Inside each track loop of a classroom rover, a bracket stands just ahead of the drive wheel. It shields the wheel from hands and gives pupils a face for their own additions, with M4 holes on an 8 mm grid. It lies on a flat side plate, over two M4 threads 16 mm apart vertically, 24 mm ahead of the wheel's axis. The wheel has a radius of 29 mm and runs between 12 and 20 mm out from the plate. The track reaches 31 mm out, and about 49 mm is free between its upper and lower runs. Only knocks from hands load the bracket. Pupils also reuse it elsewhere, with nuts 7 mm across flats on either face. Indoor use; 40,000 a year.

At 40,000 a year a progressive die pays: it pierces, notches and bends 2 mm 5052 strip in one pass. The strip is 24 mm wide, for three holes across at 8 mm pitch. Both legs are 28.5 mm long and carry the same nine 4.1 mm holes, so pupils can mount the bracket by either leg.

The first row stands 8.5 mm from the outer corner. The bend takes up 4 mm of that, which leaves 4.5 mm for a nut whose corners reach 4.04 mm; at 8 mm the nut's corners could touch the bend.

Screwed down by its last row, the bracket puts its standing leg 48.5 mm ahead of the axle, well clear of the wheel. That leg ends 2.5 mm inside the track's outer edge.

As a shield the bracket alone falls short. Its 24 mm strip leaves about 12.5 mm open above and below, and from the side a 17.5 mm gap leads to the wheel, so a child's finger would still reach the place where the track runs onto it. A cover made in one with the bracket would spoil it for reuse elsewhere. So the track frame's designer is asked for a cover as a piece of its own, in 1.5 mm 5052, bolted to the front of the standing leg and folded back over that leg's end. The fold can start only where the leg ends, which puts the cover's side 0.5 mm outside the track's edge; in 2 mm sheet it would be 1.5 mm. The cover's front, 42 mm high, leaves about 3.5 mm to the track's guide lugs. Between the lugs 7 to 8 mm stays open to the band, too little for a finger to get 30 mm deep, where it would meet the wheel. A cable thicker than 3.5 mm under the lower run can press the lugs against the front. Its side lies outside the lugs, where the bare band runs round the wheel 28 to 29 mm from the axle. So the side must be 50 mm high, reach past the axle and end in a 25 mm radius about it, which leaves 3 to 4 mm to the band all round. The front starts 0.5 mm off the side plate and must repeat the leg's nine holes, or pupils would lose their face for additions; nuts behind the leg go on with the track off. Two M4 x 10 screws with lock nuts hold the cover by the middle row's outer holes. It goes on after the wheel and before the track. The bracket takes it as it is, and the program below builds the bracket alone.

The cover can't close the wheel's inner side. There the side plate, 25 mm high, leaves about 15 mm to the track above and below, so a finger can still come past it from the rover's middle. The side plate's designer is asked to make it 50 mm high too, round the wheel and forward to the bracket, with a slot where the motor bracket's web lies on its top edge. Until both the cover and this taller plate are on the rover, it shouldn't go to pupils.

CAD program (CadQuery, mm):

```python
"""L bracket. x = 0 is its outer corner, 48.5 ahead of the wheel's axis; x runs toward the wheel, and z outward from the side plate's face."""

import cadquery as cq

grid = 8
hole_d = 4.1  # M4 clearance
strip_w = 3 * grid
sheet_t = 2  # every bend has an inner radius of one thickness
corner_r = 2
first_row = 8.5  # from a bracket's outer corner to its first holes
mid_row = first_row + grid
last_row = mid_row + grid


def spots(columns, rows):
    return [(x, y) for x in columns for y in rows]


three = (-grid, 0, grid)

bracket_rows = [first_row, mid_row, last_row]
length = last_row + grid / 2

back = 2 * sheet_t
part = (
    cq.Workplane("XZ")
    .moveTo(length, 0)
    .lineTo(back, 0)
    .tangentArcPoint((0, back), relative=False)
    .lineTo(0, length)
    .lineTo(sheet_t, length)
    .lineTo(sheet_t, back)
    .tangentArcPoint((back, sheet_t), relative=False)
    .lineTo(length, sheet_t)
    .close()
    .extrude(strip_w / 2, both=True)
    .edges("(|Z and >X) or (|X and >Z)")
    .fillet(corner_r)
)

first_holes = cq.Workplane("XY").pushPoints(spots(bracket_rows, three)).circle(hole_d / 2).extrude(sheet_t)
second_holes = cq.Workplane("YZ").pushPoints(spots(three, bracket_rows)).circle(hole_d / 2).extrude(sheet_t)

result = part.cut(first_holes).cut(second_holes)
```
